Fixed to the inner member of a server rail, this piece must lock the rail when right out, hold a 200 N pull, and let go under a finger with less than 30 N. It catches a rivet head on the middle member, 7 mm in diameter, which stands 2.05 to 3.65 mm above the inner member's flat web and tapers to 6.4 mm over its upper 1.3 mm; the middle member's nose covers everything from 11.5 mm ahead of the head's axis to the rear, so the finger must press further forward. The head meets it from the rear when the inner member is fed in and from the front as the rail opens, the web has an opening from 5 to 13 mm behind the axis, and the flanges leave 23 mm of width and the parts above 3.6 mm of height. The maker has no furnace and needs 200,000 a year.

Without a furnace the spring must start as hard strip, so I stamp it from 0.8 mm stainless 301. Two rivets hold it 50 and 60 mm ahead of the head, which puts it in tension under a pull.

From its root, 44 mm ahead of the head, the leaf slopes up gently and slides under the head as the rail opens. A 7.6 mm window then springs up round the head and blocks both directions. The 14 mm width leaves 3.2 mm on each side of the window: 200 / (2 × 3.2 × 0.8) = 39 MPa. The window lies 2.4 mm higher than the root, so a pull also tries to draw the leaf down off the head, with up to 200 × 2.4 / 47.8 = 10 N at the window's rear edge. The head's taper lifts it with 200 × 0.3 / 1.3 = 46 N before friction, so it stays on. The rear end bends down below the head, so the inner member can also be fed in; the opening in the web gives that end room to dip.

To release it, the leaf must sink 1.15 mm at the head. A finger 24 mm from the root does that with about 13 N, taking the root as fixed.

The model, in CadQuery:

```python
"""Lock leaf.

y runs back from the window's centre, z up from the underside of the inner member's 1 mm web,
so heights above the web start at z = 1.
"""

import math
import cadquery as cq

T = 1
SLIDE_T = 10
RIVET_HOLE = 3.1
LEAF_T, LEAF_BEND, LEAF_W = 0.8, 3.2, 14
LOCK_WINDOW = 7.6
LOCK_ROOT = -44
LOCK_Z = 3.8
LEAF_Z = T + LEAF_T / 2
LOCK_LEAF = [(-65, LEAF_Z), (LOCK_ROOT, LEAF_Z, LEAF_BEND), (-8, LOCK_Z, LEAF_BEND), (7, LOCK_Z, LEAF_BEND), (10.5, 2.6)]
LOCK_RIVETS_Y = (-60, -50)


def side(corners, t, d):
    """The ends of the lines along a bent strip, at d from its middle line."""

    def place(corner, angle, along):
        return (
            corner[0] + along * math.cos(angle) - d * math.sin(angle),
            corner[1] + along * math.sin(angle) + d * math.cos(angle),
        )

    angles = [math.atan2(q[1] - p[1], q[0] - p[0]) for p, q in zip(corners, corners[1:])]
    points = [place(corners[0], angles[0], 0)]
    for corner, a, b in zip(corners[1:-1], angles, angles[1:]):
        reach = (corner[2] + t / 2) * math.tan(abs(b - a) / 2)
        points += [place(corner, a, -reach), place(corner, b, reach)]
    return points + [place(corners[-1], angles[-1], 0)]


def strip(corners, t):
    """The section of a bent strip, from the corners of its middle line and their inside radii."""
    top = side(corners, t, t / 2)
    bottom = side(corners, t, -t / 2)[::-1]
    section = cq.Workplane("YZ").moveTo(*top[0])
    for start, end in zip(top[1::2], top[2::2]):
        section = section.lineTo(*start).tangentArcPoint(end, relative=False)
    section = section.lineTo(*top[-1]).lineTo(*bottom[0])
    for start, end in zip(bottom[1::2], bottom[2::2]):
        section = section.lineTo(*start).tangentArcPoint(end, relative=False)
    return section.lineTo(*bottom[-1]).close()


corners = LOCK_LEAF
window = LOCK_WINDOW
rivets_y = LOCK_RIVETS_Y

leaf = strip(corners, LEAF_T).extrude(LEAF_W / 2, both=True)

y0, y1 = corners[0][0], corners[-1][0]
blank = (
    cq.Workplane("XY", origin=(0, (y0 + y1) / 2, 0))
    .rect(LEAF_W, y1 - y0)
    .extrude(SLIDE_T)
    .edges("|Z")
    .fillet(2)
)
opening = cq.Workplane("XY").rect(window, window).extrude(SLIDE_T).edges("|Z").fillet(1)
rivets = (
    cq.Workplane("XY")
    .pushPoints([(0, y) for y in rivets_y])
    .circle(RIVET_HOLE / 2)
    .extrude(SLIDE_T)
)

result = leaf.intersect(blank).cut(opening).cut(rivets)
```
